Two valve discs, one above the other, come together before they open, and this ring must close the gap between them at their rim against 10 bar from outside. Taking the upper disc's lower face as zero and heights upward, the ring sits round a 60 mm spigot under a rim of 62.4 mm that begins at 3.5 mm; a groove from 2 to 3.5 mm runs inward to 56 mm diameter, and inside 59 mm its roof is undercut by another 0.8 mm. The lower disc's flat face, from 47 to 62 mm across, rises from -3 mm until metal meets metal at zero, and the ring must stay in place at 120 °C and under full vacuum.

When the discs meet, only a lip that stands proud can seal. I let a 1.2 mm thick lip reach 0.45 mm below the upper disc's face; the metal faces then touch and limit the squeeze. Pressure from outside pushes the lip onto the spigot.

The ring is pressed from EPDM, 59.4 mm inside, and stretched by 1% onto the 60 mm spigot. Heat uses that up: rubber grows by about 0.016% a degree, so some 65 degrees of warming are enough. Stretch alone can't hold it at 120 °C.

So a foot reaches into the groove, 1.65 mm high in the 1.5 mm slot, and a 0.6 mm barb on it snaps up behind the ledge of the undercut. Its tapered nose leads it in and leaves room to swell. The mould parts at the back, away from the sealing lip.

CAD program (OpenSCAD, mm):

```openscad
// Middle seal.

$fn = 360;

RING_SEAT = 0.3;  // the ring is this much smaller than its spigot, on the radius
SQUEEZE = 0.45;  // the lip stands this far proud of the upper disc's face, and the lower disc presses it flush
MOUTH_SQUEEZE = 0.15;  // on the edges of a groove, which the seal closes flush
SEAL_SHOULDER = 1 / 3;
// at 10 bar the product parts the discs with 190 N, between this bore and the 62 mm balancer on the upper disc's shaft
// (290 N while the discs are in the valve's 63 mm seat), the seal's squeeze with 160 N
MIDDLE_SEAL_BORE = 60;
MIDDLE_SEAL_W = 1.2;
MIDDLE_SEAL_H = 3.5;
MIDDLE_FOOT = 2;
MIDDLE_GROOVE_W = 1.5;
MIDDLE_LEDGE = 0.5;
// the foot's barb, and the tapered nose that leads it in and leaves it room to swell
MIDDLE_BARB = 0.6;
MIDDLE_NOSE = 1;
MIDDLE_NOSE_W = 0.6;

ARC_STEPS = 16;

function unit(v) = v / norm(v);

// The arc of radius r that rounds the convex corner p between its neighbours a and b, counterclockwise
function rounded(a, p, b, r) =
    let (
        u = unit(a - p),
        v = unit(b - p),
        half = acos(u * v) / 2,
        centre = p + unit(u + v) * r / sin(half),
        start = atan2(u[0], -u[1])
    )
    [for (i = [0 : ARC_STEPS])
        let (t = start + (180 - 2 * half) * i / ARC_STEPS)
        centre + r * [cos(t), sin(t)]];

// A half section through [radius, height], counterclockwise. A third size rounds that corner.
module outline(points) {
    n = len(points);
    xy = [for (p = points) [p[0], p[1]]];
    polygon([for (i = [0 : n - 1])
        each len(points[i]) == 3
            ? rounded(xy[(i + n - 1) % n], xy[i], xy[(i + 1) % n], points[i][2])
            : [xy[i]]]);
}

// It is stretched onto the upper disc's spigot, flush with the rim, and the product presses its lip onto the spigot
// The barb of its foot snaps behind the groove's ledge, and keeps it there when it is hot or swollen, or the line is under vacuum
inner = MIDDLE_SEAL_BORE / 2 - RING_SEAT;
back = MIDDLE_SEAL_H;
outer = inner + MIDDLE_SEAL_W;
foot = inner - MIDDLE_FOOT;
toe = back - MIDDLE_GROOVE_W - MOUTH_SQUEEZE;
ledge = inner - MIDDLE_LEDGE;
nose = foot + MIDDLE_NOSE;
barb = back + MIDDLE_BARB;

rotate_extrude()
    outline([
        [inner, -SQUEEZE, 0.4],
        [outer, -SQUEEZE, 0.4],
        [outer, back],
        [ledge, back],
        [ledge - SEAL_SHOULDER * MIDDLE_BARB, barb, 0.2],
        [nose, barb],
        [foot, back],
        [foot, back - MIDDLE_NOSE_W],
        [nose, toe],
        [inner, toe]
    ]);
```
